Twelve motor coils have to be joined into three phases with a star point, and three thermal switches put in series, on one part at the rear of the winding that carries up to 14 A; 12,000 a year. The winding reaches 131 °C at rated load, and the switches open at 140 °C. With the motor's axis as origin, two 1 mm round pins rise at each tooth (every 30° from 0°), 38.5 mm out and 4.5 mm to either side; 0.6 mm switch leads rise at the teeth at 270°, 300° and 330°, 24 mm out and 1.5 mm to either side; and two plug headers stand square to the radius, one at 30.5 mm and 180° with three 1.14 mm square pins at 6.35 mm pitch, the other at 28.7 mm and 240° with two 0.64 mm pins at 3 mm. The housing's bore is 84 mm, and at assembly the rotor's rear bearing, 35 mm across, passes through the middle.

Thirty-five pins and leads must be connected in fixed places, so I use a circuit board instead of loose wires. It is FR4, 1.6 mm thick, with etched conductors and plated holes. Ordinary FR4 softens at 130 to 140 °C, which is as hot as this winding gets, so the board must be of a grade with a glass transition of at least 170 °C.

The board is a ring, 81 mm outside and 41 mm inside. That leaves 1.5 mm to the housing and 3 mm to the passing bearing, and 1 mm of board outside the outermost holes.

All 24 coil pins enter at once, so their holes are 1.4 mm, with 0.4 mm of play. The switch leads get the same play in 1.0 mm holes. For square pins the diagonal counts: 1.14 mm needs 1.61 mm, so the hole is 1.7 mm; 0.64 mm needs 0.91 mm, so it is 1.0 mm.

The model, in CadQuery:

```python
"""Connection ring."""

import math
import cadquery as cq

TEETH = 12
TERMINAL_U = 38.5
TERMINAL_V = 4.5
TERMINAL_D = 1
RING_OD, RING_ID, RING_T = 81, 41, 1.6
HOLE_PLAY = 0.4
SWITCH_TURNS = (270, 300, 330)  # one lies on a rear coil end of each phase
SWITCH_LEAD_U, SWITCH_LEAD_V, SWITCH_WIRE = 24, 1.5, 0.6
PHASE = dict(radius=30.5, angle=180, poles=3, pitch=6.35, pin=1.14)
SWITCH = dict(radius=28.7, angle=240, poles=2, pitch=3, pin=0.64)


def polar(radius, angle):
    return radius * math.cos(math.radians(angle)), radius * math.sin(math.radians(angle))


def turned(x, y, angle):
    cos, sin = polar(1, angle)
    return x * cos - y * sin, x * sin + y * cos


def seat_of(connector):
    """A header's place round the axis: x points inward, and its pins stand in a row along y."""
    x, y = polar(connector["radius"], connector["angle"])
    return cq.Location((x, y, 0), (0, 0, 1), connector["angle"] - 180)


def terminal_places(turn=0):
    """The start and the end of the coil on one tooth."""
    return [turned(TERMINAL_U, side * TERMINAL_V, turn) for side in (-1, 1)]


TOOTH_TURNS = [k * 360 / TEETH for k in range(TEETH)]
TERMINAL_PLACES = [place for turn in TOOTH_TURNS for place in terminal_places(turn)]


def switch_lead_places(turn=0):
    return [turned(SWITCH_LEAD_U, side * SWITCH_LEAD_V, turn) for side in (-1, 1)]


def pole_offsets(connector):
    return [(0, ((connector["poles"] - 1) / 2 - k) * connector["pitch"], 0) for k in range(connector["poles"])]


def pole_places(connector):
    return [(seat_of(connector) * cq.Location(offset)).toTuple()[0][:2] for offset in pole_offsets(connector)]


def pin_hole(connector):
    return round(math.sqrt(2) * connector["pin"] + 0.1, 1)


result = (
    cq.Workplane("XY")
    .circle(RING_OD / 2)
    .circle(RING_ID / 2)
    .pushPoints(TERMINAL_PLACES)
    .circle((TERMINAL_D + HOLE_PLAY) / 2)
    .pushPoints([place for turn in SWITCH_TURNS for place in switch_lead_places(turn)])
    .circle((SWITCH_WIRE + HOLE_PLAY) / 2)
    .pushPoints(pole_places(PHASE))
    .circle(pin_hole(PHASE) / 2)
    .pushPoints(pole_places(SWITCH))
    .circle(pin_hole(SWITCH) / 2)
    .extrude(RING_T)
)
```
